- Carries the power and control units of a 48 V driverless truck: 21 bought units, 13 kg in all, from 70 x 30 to 230 x 140 mm, on M5 screws. The heaviest are two motor inverters of 2.7 kg, which give off heat.
- It also carries a 170 x 80 circuit board on M3 standoffs, two fan brackets and a cable bracket.
- Datum: x from the truck's middle, z from the floor.
- It is screwed from the front to two cross rails, each 50 high, centred at z 820 and 1,740.
- Side walls stand at x ±418; the space runs from z 750 to 1,850.
- A battery fills the space behind up to z 1,181. Cables to the rear must pass above it, in four bundles with 56 mm grommets.
- The panel is lowered in from above, fully wired.
- 150 a year.

The panel is lifted in with everything on it, and it should spread the inverters' heat. Aluminium does both: 800 x 970 x 5 mm weighs 10 kg, where steel would weigh 30. I laser-cut it from 5052-H32 and leave it flat.

At 5 mm an M5 thread has six turns, enough for units of 2.7 kg at most, so all of them are screwed from the front and no nuts are needed behind, where the battery stands close.

The width leaves 18 mm to each side wall, and the height just covers both rails. Eight M6 screws hold it, four to a rail. The four 56 mm ports sit near the outer edges at x ±350, z 1,260 and 1,640. The lower pair's edge is at z 1,232, some 50 mm above the battery. The corners are rounded by 10 mm for the way in.

CAD program (build123d, mm):

```python
"""Electrical panel."""

from typing import NamedTuple
from build123d import *

SHEET = 2
STRIP = 4
VENT_HEIGHTS = (495, 1462)
PANEL_Y, PANEL_T, PANEL_HALF = 329, 5, 400
RAIL_HEIGHTS, RAIL_H = (820, 1740), 50
BOARD_H = 80
BOARD_T = 1.6
STANDOFF_H = 10
BOARD_HOLES = [(x, sy * (BOARD_H / 2 - 5)) for x in (-80, -27, 27, 80) for sy in (-1, 1)]
PORT_X, PORT_HEIGHTS = 350, (1260, 1640)
PORT_D = 56
CLAMP_Z = 1240
CLEARANCE = {3: 3.4, 4: 4.5, 5: 5.5, 6: 6.6, 8: 9, 10: 11, 12: 13.5, 16: 17.5}
CAP = "ISO4762"
FRONT = (0, -1, 0)
SIDES = (1, -1)
HANGING = (Align.CENTER, Align.CENTER, Align.MAX)


class Screws(NamedTuple):
    """Like screws of one joint. Each place is the face under the head, with the shank toward -z."""

    name: str
    standard: str
    d: int
    length: int
    places: list


def facing(way, *points):
    return [Plane(point, z_dir=way).location for point in points]


def way_of(place):
    return Plane(place).z_dir


def other_side(place):
    p, z = place.position, way_of(place)
    return Plane((-p.X, p.Y, p.Z), z_dir=(-z.X, z.Y, z.Z)).location


def both_sides(places):
    return places + [other_side(place) for place in places]


def corners_of(width, height, z=0):
    return [Pos(sx * width / 2, sy * height / 2, z) for sx in SIDES for sy in SIDES]


def on(places, *spots):
    return [place * spot for place in places for spot in spots]


def across(y):
    return Plane.XZ.offset(-y)


PORTS = both_sides(facing(FRONT, *[(PORT_X, PANEL_Y, z) for z in PORT_HEIGHTS]))


def on_panel(x, z):
    return across(PANEL_Y).location * Pos(x, z)


class Unit(NamedTuple):
    """A bought unit on the electrical panel."""

    width: int
    height: int
    depth: int
    terminals: int
    places: list


UNITS = {
    "Inverter": Unit(200, 150, 75, 7, [on_panel(-190, 950), on_panel(190, 950)]),
    "Steering drive": Unit(150, 100, 50, 5, [on_panel(250, 1160)]),
    "Contactor": Unit(80, 70, 80, 3, [on_panel(x, 1140) for x in (-160, -60, 90)]),
    "Precharge fuse": Unit(70, 30, 30, 2, [on_panel(-140, 1068)]),
    "Precharge relay": Unit(70, 30, 40, 3, [on_panel(-60, 1068)]),
    "Precharge resistor": Unit(70, 30, 30, 2, [on_panel(20, 1068)]),
    "Main fuse": Unit(110, 40, 40, 2, [on_panel(-264, 1140)]),
    "Converter fuse": Unit(70, 30, 30, 2, [on_panel(-250, 1215), on_panel(100, 1215)]),
    "Supply diodes": Unit(70, 30, 30, 3, [on_panel(-67, 1290)]),
    "Battery guard": Unit(110, 50, 40, 5, [on_panel(-200, 1395)]),
    "Steering fuse": Unit(70, 30, 30, 2, [on_panel(150, 1068)]),
    "Converter": Unit(180, 100, 50, 3, [on_panel(-200, 1310)]),
    "Fuse block": Unit(100, 40, 40, 5, [on_panel(-135, 1220)]),
    "Brake module": Unit(130, 90, 50, 5, [on_panel(40, 1330)]),
    "Safety controller": Unit(200, 100, 70, 26, [on_panel(-150, 1480)]),
    "Vehicle computer": Unit(230, 140, 60, 14, [on_panel(130, 1480)]),
    "Radio": Unit(130, 90, 40, 3, [on_panel(180, 1650)]),
}
UNIT_FOOT = 4
BOARD = on_panel(200, 1310) * Pos(0, 0, STANDOFF_H)


def unit_holes(name):
    width, height = UNITS[name][:2]
    return corners_of(width - 14, height - 20, UNIT_FOOT) if height > 120 else [Pos(s * (width / 2 - 7), 0, UNIT_FOOT) for s in SIDES]


PANEL_SCREWS = Screws("Panel screw", CAP, 6, 12, facing(FRONT, *[(x, PANEL_Y, z) for x in (-375, -125, 125, 375) for z in RAIL_HEIGHTS]))
UNIT_SCREWS = Screws("Unit screw", CAP, 5, 10, [place for name in UNITS for place in on(UNITS[name].places, *unit_holes(name))])
FAN_FOOT_SCREWS = Screws("Fan bracket screw", CAP, 5, 8, both_sides(facing(FRONT, *[(375, PANEL_Y - SHEET, VENT_HEIGHTS[1] + s * 45) for s in SIDES])))
CLAMP_SCREWS = Screws("Cable bracket screw", CAP, 5, 10, both_sides(facing(FRONT, (28, PANEL_Y - STRIP, CLAMP_Z - 38))))
BOARD_SCREWS = Screws("Board screw", CAP, 3, 6, [BOARD * Pos(x, y, BOARD_T) for x, y in BOARD_HOLES])


def profile(*corners):
    """A closed outline; a third number rounds that corner."""
    with BuildSketch() as sketch:
        Polygon(*[corner[:2] for corner in corners], align=None)
        for corner in corners:
            if len(corner) > 2:
                fillet(sketch.vertices().sort_by_distance((*corner[:2], 0))[0], corner[2])
    return sketch.sketch


def panel(u0, u1, v0, v1, radius=0):
    return profile(*[(*corner, radius) if radius else corner for corner in ((u0, v0), (u1, v0), (u1, v1), (u0, v1))])


def drill(places, d, depth):
    with Locations(*places):
        Cylinder(d / 2, depth, align=HANGING, mode=Mode.SUBTRACT)


def clear(*joints):
    for screws in joints:
        drill(screws.places, CLEARANCE[screws.d], screws.length)


def tap(*joints, beyond=10):
    for screws in joints:
        drill(screws.places, screws.d, screws.length + beyond)


with BuildPart() as part:
    with BuildSketch(across(PANEL_Y + PANEL_T)):
        add(panel(-PANEL_HALF, PANEL_HALF, RAIL_HEIGHTS[0] - RAIL_H / 2, RAIL_HEIGHTS[1] + RAIL_H / 2, 10))
    extrude(amount=PANEL_T)
    drill(PORTS, PORT_D, PANEL_T)
    clear(PANEL_SCREWS)
    tap(UNIT_SCREWS, FAN_FOOT_SCREWS, CLAMP_SCREWS)
    tap(BOARD_SCREWS, beyond=20)

result = part.part
```
